The front wall of a dust filter, through which cartridges and a dust drawer are changed. Datum: the centreline and the top of the filter's floor.

1. The body behind is 400 wide; its lid's top is at 1490. Floor, sides, lid and a level plate at 1255 to 1259 are welded to this wall.
2. Cartridges with plates 250 wide slide out between heights 642 and 1255, on rails that reach 163 to either side.
3. The drawer is 218 wide and stands from 2 to 152.
4. Both covers seal on sponge 12 wide round their openings. Threaded seats with 12 mm spigots hold them: at x 233, heights 670, 940 and 1210; and at x ±140, height 77.
5. The hatch's hinges stand at x -215.
6. Suction up to 6 kPa, 130 °C, acid traces. 40 a year.

This wall is a sealing face first, so it is one flat plate of 6 mm 316L, laser-cut with all its openings in one clamping.

The hatch's seats and hinges lie outside the 400 mm body. The plate is therefore 490 wide, which leaves 5.9 mm of metal beside the outer seat holes. It reaches 25 below the floor's top, as the drawer's seal needs 12 mm of face under its opening, and ends at 1490, level with the lid.

The hatch opening is 330 × 630, from 625 to 1255. It passes the rails with 2 mm on each side, and the cartridges' feet with 17 mm below. The drawer's opening is 220 wide, from 1.5 to 153: 1 mm of play at the sides and top, and 0.5 below.

Five holes of 12.2 take the seats' spigots for welding.

CAD program (build123d, mm):

```python
"""Filter front. Heights count from the ground under the machine; the top of the filter's floor lies at z = 225."""

from build123d import *

def grid(us, vs):
    return [(u, v) for u in us for v in vs]


def both(size):
    return (-size, size)


CUT = Mode.SUBTRACT
WELD_PLAY = 0.2  # of a hole round the tube that is welded into it
BASE_Z = 100
TUBE = 35
FLOOR_Z = BASE_Z + TUBE
LAG_T = 50
LEG_H = LAG_T
FILTER_T = 3
FILTER_FRONT_T = 6
FILTER_FRONT_W = 490
FILTER_FLOOR_T = 5
FILTER_ZS = (FLOOR_Z + TUBE + LEG_H + FILTER_FLOOR_T, 1712)
KNOB_SEAT_DS = (18, 12)
HEADER_Z = 1480
HATCH_OPENING = (both(165), (850, HEADER_Z), 5)
HATCH_ZS = (820, 1510)
HATCH_HINGE_ZS = [sum(HATCH_ZS) / 2 + 270 * k for k in (-1, 0, 1)]
HATCH_KNOBS = grid((233,), HATCH_HINGE_ZS)
DRAWER_W = 218
DRAWER_H = 150
LINER_T = 2
DRAWER_Z = FILTER_ZS[0] + LINER_T
DRAWER_OPENING, DRAWER_KNOBS = (both(DRAWER_W / 2 + 1), (DRAWER_Z - 0.5, DRAWER_Z + DRAWER_H + 1), 0), grid(both(140), (DRAWER_Z + DRAWER_H / 2,))
FILTER_APRON = 25


def pierce(points, d):
    """Round holes in the open sketch."""
    with Locations(*points):
        Circle(d / 2, mode=CUT)


def patch(us, vs, r=0, mode=Mode.ADD):
    """A rectangle between two pairs of edges, in the open sketch."""
    with Locations((sum(us) / 2, sum(vs) / 2)):
        if r:
            RectangleRounded(abs(us[1] - us[0]), abs(vs[1] - vs[0]), r, mode=mode)
        else:
            Rectangle(abs(us[1] - us[0]), abs(vs[1] - vs[0]), mode=mode)


us = both(FILTER_FRONT_W / 2)
vs = (FILTER_ZS[0] - FILTER_APRON, FILTER_ZS[1] + FILTER_T)
t = FILTER_FRONT_T
holes = [(KNOB_SEAT_DS[1] + WELD_PLAY, HATCH_KNOBS + DRAWER_KNOBS)]
windows = [HATCH_OPENING, DRAWER_OPENING]
r = 5
plane = Plane.XZ

with BuildPart() as piece:
    with BuildSketch(plane):
        patch(us, vs, r)
        for d, points in holes:
            pierce(points, d)
        for window in windows:
            patch(*window, mode=CUT)
    extrude(amount=t)

result = piece.part
```
